Long M5 studs clamp two 3 mm plates onto the top and bottom of a hollow aluminium box section, 25 mm wide and 120 mm high with 1.5 mm walls. Tightened to 5 N m, each stud pulls with about 5 kN, which would dish the plates and buckle the box's sides. This spacer stands round the stud inside the box, from plate to plate, and stops that, yet the plates must still grip the box itself. Holes through the box's upper and lower walls can be up to 10 mm, and the plates' holes are 5.5 mm. It is part of a drone's frame, which vibrates in flight. The yearly need is 240.

Two things decide the length. The plates must touch the box first, or it could slip; then they must stop before they crush it. So the spacer is 119.8 mm long, 0.2 mm shorter than the box is high.

It is sawn from 6061-T6 tube of 8 × 1 mm. The bore of 6 mm clears the stud, and the outside passes a hole of about 8 mm, which leaves most of the box's 25 mm wall standing.

The section is π/4 × (8² - 6²) = 22 mm². If it had to take all 5 kN, it would see 227 MPa, just under the alloy's 240 MPa yield. The box takes its share first, so the real stress is lower, but the nuts should not be drawn tighter than 5 N m.

Sawing against a stop keeps all the lengths alike, which matters more here than the finish. But an extruded box of this height can be half a millimetre off its nominal size, more than the whole 0.2 mm. On a box only 119.7 mm high, a spacer of 119.8 mm would hold the plates 0.1 mm apart from it, and the box could slip. So measure each batch of boxes before sawing, and set the stop 0.2 mm below the lowest; 119.8 mm is right for a box of 120 mm.

The model, in CadQuery:

```python
"""Riser spacer."""

import cadquery as cq

RISER_H = 120
SPACER_D, SPACER_WALL, SPACER_SHORT = 8, 1, 0.2  # the plates grip the hollow sections first and then stop on these

d = SPACER_D
wall = SPACER_WALL
length = RISER_H - SPACER_SHORT

result = (
    cq.Workplane("YZ")
    .circle(d / 2)
    .circle(d / 2 - wall)
    .extrude(length / 2, both=True)
)
```
